To find a robot joint's zero, a probe pushes a sprung pin into a notch in the next link. This body holds the pin. Heights are from the outer face of the lug that carries it.

- Lug: 14 mm thick, threaded M12 right through.
- The notched surface lies at −32 mm and moves past.
- Pin: 3.96 mm across, tip at −29 mm when at rest, with a head 6.5 mm across from +11 to +14 mm. It must be able to move 7 mm inward and no further.
- A clip on the pin, directly below −22 mm, stops its return against the body.
- Spring: 5.4 mm outside, from −8 mm up to the pin's head.
- Probe and protective cap both screw into an M8 thread on top; the cap's stud is 8 mm long.
- The pin's tip may wander sideways by 0.1 mm at most.
- Hosed down. 2,500 a year.

Everything lies on one axis, so this is a bar-turning job. At 2,500 a year free-cutting steel pays, as the loads are only those of a small spring. Zinc keeps rust off.

The bore has three steps. The lowest, 4 mm and reamed, guides the pin over 14 mm. With 0.04 mm of play the tip strays about 0.06 mm when fully out. Above it, 5.6 mm houses the spring, and 6.8 mm lets the pin's head pass. The shoulder between these two lies at +4 mm and stops the head after 7 mm.

Outside, a 9 mm nose reaches down to −22 mm, where the clip rests. The M12 thread ends in a 9 mm undercut, so the 20 mm head seats flat on the lug. The head is 24 mm high: its 10 mm of M8 thread then ends level with the resting pin, and the cap's stud stays 2 mm clear.

The head has six flats, 13 mm across, from +5 to +15 mm, for the spanner that fits M8 nuts. On a smooth round head no spanner could tighten the body in its lug, or hold it while the cap or probe is unscrewed. If it works loose, the play in the M12 thread shifts the pin and the zero with it. Two flats wouldn't do: at two of the robot's joints a surface lies only 12 and 13 mm from the axis. A flat that ends up facing it leaves 5.5 or 6.5 mm for a spanner's jaw, which needs about 8 mm. Of six flats, one pair always stands within 30° of square to that surface, and the spanner comes in from the open side. The wall inside the flats is at least 2.5 mm thick. A lathe with driven tools mills them in the same run.

CAD program (build123d, mm):

```python
"""Gauge cartridge."""

import math
from types import SimpleNamespace as Sizes
from build123d import *

ADD = Mode.ADD
CUT = Mode.SUBTRACT
GAUGE = Sizes(ear=14, half=14, reach=32, notch=10, head=(20, 24), nose=(9, 22), pin=(4, -29, 11), button=(6.5, 3), spring=(5.4, 0.5, -8), stroke=7,
              sinks=(6.1, 4.2), foot_z=248, shoulder_r=232, wrist_r=152, tube_z=-77, bracket=(20, 10), screws=[(0, 54), (0, 74)])


def up(z, x=0, y=0):
    return Plane((x, y, z), (1, 0, 0), (0, 0, 1))


def grid(a, b, centre=(0, 0)):
    return [(centre[0] + i * a / 2, centre[1] + j * b / 2) for i, j in ((-1, -1), (1, -1), (1, 1), (-1, 1))]


def oblong(a, b, r=0, centre=(0, 0)):
    return [(*p, r) for p in grid(a, b, centre)]


def outline(plane, corners):
    """A face inside the corners (x, y) or (x, y, radius), looking along the plane's normal."""
    points, path = [Vector(*c[:2]) for c in corners], []
    for k, corner in enumerate(corners):
        p, r = points[k], corner[2] if len(corner) > 2 else 0
        a, b = (points[k - 1] - p).normalized(), (points[(k + 1) % len(points)] - p).normalized()
        half = math.radians(a.get_angle(b)) / 2
        path.append([p + a * (r / math.tan(half)), p + (a + b).normalized() * (r / math.sin(half) - r), p + b * (r / math.tan(half))] if r else [p])
    edges = []
    for here, there in zip(path, path[1:] + path[:1]):
        if len(here) == 3:
            edges.append(Edge.make_three_point_arc(*here))
        if (here[-1] - there[0]).length > 1e-6:
            edges.append(Edge.make_line(here[-1], there[0]))
    face = Face(Wire(edges))
    return plane * (face if face.normal_at().Z > 0 else -face)


def spin(plane, profile, mode=ADD):
    """Revolves a profile (r, z) or (r, z, radius) about the plane's normal."""
    return revolve(outline(Plane(plane.origin, plane.x_dir, -plane.y_dir), profile), Axis(plane.origin, plane.z_dir), mode=mode)


def band(bore, d, z0, z1):
    """The profile of a plain ring or disc."""
    return [(bore / 2, z0), (d / 2, z0), (d / 2, z1), (bore / 2, z1)]


PITCH = {3: 0.5, 4: 0.7, 5: 0.8, 6: 1, 8: 1.25, 10: 1.5, 12: 1.75, 16: 2, 20: 2.5, 24: 3}
POINT = math.tan(math.radians(31)) / 2  # length of a 118 degree drill's point, in diameters


def tapped(plane, points, m, thread, pitch=None, over=0):
    pitch = pitch or PITCH[m]
    return Sizes(kind="holes", plane=plane, points=points, d=round(m - pitch, 2), depth=thread + 2 * pitch, sink=None, ream=False,
                 over=over, tap=m, pitch=pitch, thread=thread)


def cutter(cut):
    """The half section of what a feature takes away."""
    r, top = cut.d / 2, cut.over + 0.5 if cut.over else 0
    if cut.kind == "facing":
        return band(0, cut.d, 0, 30)
    if cut.kind != "holes":
        return [(0, -cut.depth), (r, -cut.depth), *([(r, -cut.lead), (r + cut.lead, 0)] if cut.lead else [(r, top)]), (0, top)]
    wide, deep = cut.sink or ((cut.tap, cut.thread) if cut.tap else (cut.d, 0))
    step = [(r, -deep), (wide / 2, -deep)] if deep else []
    return [(0, -cut.depth - POINT * cut.d), (r, -cut.depth), *step, (wide / 2, top), (0, top)]


def machine(cuts):
    """Cuts a list of features into the piece that is being built."""
    tools = [(cut, Solid.extrude(outline(Plane.XY, oblong(*cut.d, 10)), (0, 0, 30)) if isinstance(cut.d, tuple)
              else Solid.revolve(outline(Plane.XZ, cutter(cut)), 360, Axis.Z)) for cut in cuts]
    add([cut.plane * Pos(*point) * tool for cut, tool in tools for point in cut.points], mode=CUT)


CENTRE = [(0, 0)]


def stepped(z, *steps, inside=(), edge=0.5, leads=None):
    """A turned blank that starts at z: (diameter, z at which it ends) outside, and the same inside.
    leads gives the cones over which seals slide on: (1 outside or -1 inside, z of the edge): (depth, length)."""
    chain = lambda rows: [(d, z0, z1) for (d, z1), z0 in zip(rows, (z, *(row[1] for row in rows)))]
    return Sizes(outside=chain(steps), inside=chain(inside or [(0, steps[-1][1])]), edge=edge, leads=leads or {})


def contour(steps, edge, way, leads=()):
    """Points (r, z) along steps, outside (way 1) or inside (-1), with the edges broken that a tool reaches."""
    size = [way * d for d, _, _ in steps]
    groove = lambda k: 0 < k < len(size) - 1 and size[k] < min(size[k - 1], size[k + 1])
    free = lambda k, j: edge and size[k] and (j in (-1, len(size)) or size[k] - size[j] > 2.5 * edge and not groove(j))
    points = []
    for k, (d, z0, z1) in enumerate(steps):
        for z, inward in ((z0, 1), (z1, -1)):
            deep, long = leads[way, z] if (way, z) in leads else (edge, edge)
            points += [(d / 2 - way * deep, z), (d / 2, z + inward * long)][::inward] if free(k, k - inward) else [(d / 2, z)]
    return [p for p, before in zip(points, [None, *points]) if p != before]


def gauge_blank():
    g = GAUGE
    return stepped(-g.nose[1], (g.nose[0], -g.ear), (12, -4), (g.nose[0], 0), g.head,
                   inside=[(g.pin[0], g.spring[2]), (g.spring[0] + 0.2, g.pin[2] - g.stroke), (6.8, g.head[1])])


GAUGE_CUTS = [tapped(up(GAUGE.head[1]), CENTRE, 8, 10)]
FLATS = (13, 5, 15)  # six for a spanner: across, and the heights between which they lie

with BuildPart() as p:
    spin(Plane.XY, contour(gauge_blank().outside, 0.5, 1) + contour(gauge_blank().inside, 0, -1)[::-1])
    machine(GAUGE_CUTS)
    across, low, high = FLATS
    with BuildSketch(up(low)):
        Circle(GAUGE.head[0] / 2 + 1)
        RegularPolygon(across / math.sqrt(3), 6, mode=CUT)
    extrude(amount=high - low, mode=CUT)

result = p.part
```
